Design the support that carries eight strings over a dulcimer's thin wooden top and passes their vibration into it.

- It stands over a brace 10 mm wide and 208 mm long. A recess 0.5 mm deep will be cut in the top to fit its foot.
- Strings are 11.5 mm apart: three of 0.36 mm, two of 0.56, two of 0.66 and one of 0.76.
- Their sounding length ends here, 17.6 mm above the top.
- Behind it they run down to holes 4.5 mm above the top, about 126 mm away and 6.8 mm apart. They bend 6.4 degrees downward, and the outermost bend 7.3 degrees inward.
- All strings together press with 90 N; each pulls up to 110 N.
- Keep it light. 40 a year.

It has to be hard at the strings and light overall. I use rosewood, 19.5 mm high, so that 19 mm stands above the recess. It tapers from a 9 mm wide foot, which stays within the brace's width, to a 2.5 mm crest. Over its rounded points the foot is about 109 mm long.

Two arches 5 mm high leave three feet and remove about 12% of the wood.

The slots are 1.5 mm deep, and their floors fall 3 degrees toward the tail, so each string leaves a sharp edge at 17.6 mm. The outer strings push sideways harder than down, since 7.3 degrees exceeds 6.4, so the slot walls are upright. Widths of 0.5 to 0.9 mm follow the gauges. A slitting saw cuts them straight through, and the profile is routed.

CAD program (FreeCAD, mm):

```python
"""Bridge. Z = 0 is the underside of its foot, 0.5 mm below the face of the top; the tail lies toward -Y."""

import math

import FreeCAD as App
import Part
from FreeCAD import Vector

BRIDGE_H = 19.5
NUT_T = 6
BRIDGE_FOOT = (115, 9)
BRIDGE_CREST = (94, 2.5)
ARCH_X, ARCH_R, ARCH_H = 16, 16, 5
GAUGES = 0.36, 0.36, 0.36, 0.56, 0.56, 0.66, 0.66, 0.76  # three plain, five wound; tuned D4 D4 D4 A3 A3 D3 D3 D3 they pull about 700 N
STRING_PITCH = 11.5
SLOT_DEPTH = 1.5
BRIDGE_FALL = 3
SLOT_WIDTHS = [round(gauge + 0.1, 1) for gauge in GAUGES]
STRING_XS = [(i - 3.5) * STRING_PITCH for i in range(8)]


def both_sides(points):
    """A symmetric outline from its right half."""
    return [*points, *((-x, y) for x, y in reversed(points) if x)]


def slot_places(high, fall):
    """The middle of each string slot's floor. It falls away behind the sounding length, so that the string leaves a clean edge."""
    return [App.Placement(Vector(x, 0, high - SLOT_DEPTH), App.Rotation(Vector(1, 0, 0), fall)) for x in STRING_XS]


def string_slots(high, fall):
    """Upright walls, because the outer strings pull sideways harder than they press down."""
    slots = []
    for place, wide in zip(slot_places(high, fall), SLOT_WIDTHS):
        slot = Part.makeBox(wide, 2 * NUT_T, 2 * SLOT_DEPTH, Vector(-wide / 2, -NUT_T, 0))
        slot.Placement = place
        slots.append(slot)
    return Part.makeCompound(slots)


def rounded_polygon(corners, radius):
    """A closed wire through the corners, each rounded to the radius."""
    arcs = []
    for i, corner in enumerate(corners):
        back = (corners[i - 1] - corner).normalize()
        ahead = (corners[(i + 1) % len(corners)] - corner).normalize()
        inward = (back + ahead).normalize()
        half = back.getAngle(ahead) / 2
        trim = radius / math.tan(half)
        arcs.append((
            corner + back * trim,
            corner + inward * (radius / math.sin(half) - radius),
            corner + ahead * trim,
        ))
    edges = []
    for i, (start, middle, end) in enumerate(arcs):
        edges.append(Part.Arc(start, middle, end).toShape())
        edges.append(Part.LineSegment(end, arcs[(i + 1) % len(arcs)][0]).toShape())
    return Part.Wire(edges)


def bridge_outline(z):
    """The bridge's plan at height z: a bar with pointed ends that narrows to its crest."""
    length, wide = [foot + (crest - foot) * z / BRIDGE_H for foot, crest in zip(BRIDGE_FOOT, BRIDGE_CREST)]
    points = both_sides([(length / 2 - wide, -wide / 2), (length / 2, 0), (length / 2 - wide, wide / 2)])
    return rounded_polygon([Vector(x, y, z) for x, y in points], wide / 4)


bridge = Part.makeLoft([bridge_outline(0), bridge_outline(BRIDGE_H)], True)
for x in (-ARCH_X, ARCH_X):
    arch = Part.makeCylinder(ARCH_R, 2 * BRIDGE_FOOT[1], Vector(x, -BRIDGE_FOOT[1], ARCH_H - ARCH_R), Vector(0, 1, 0))
    bridge = bridge.cut(arch)
bridge = bridge.cut(string_slots(BRIDGE_H, BRIDGE_FALL))

result = bridge
Part.show(result)
```
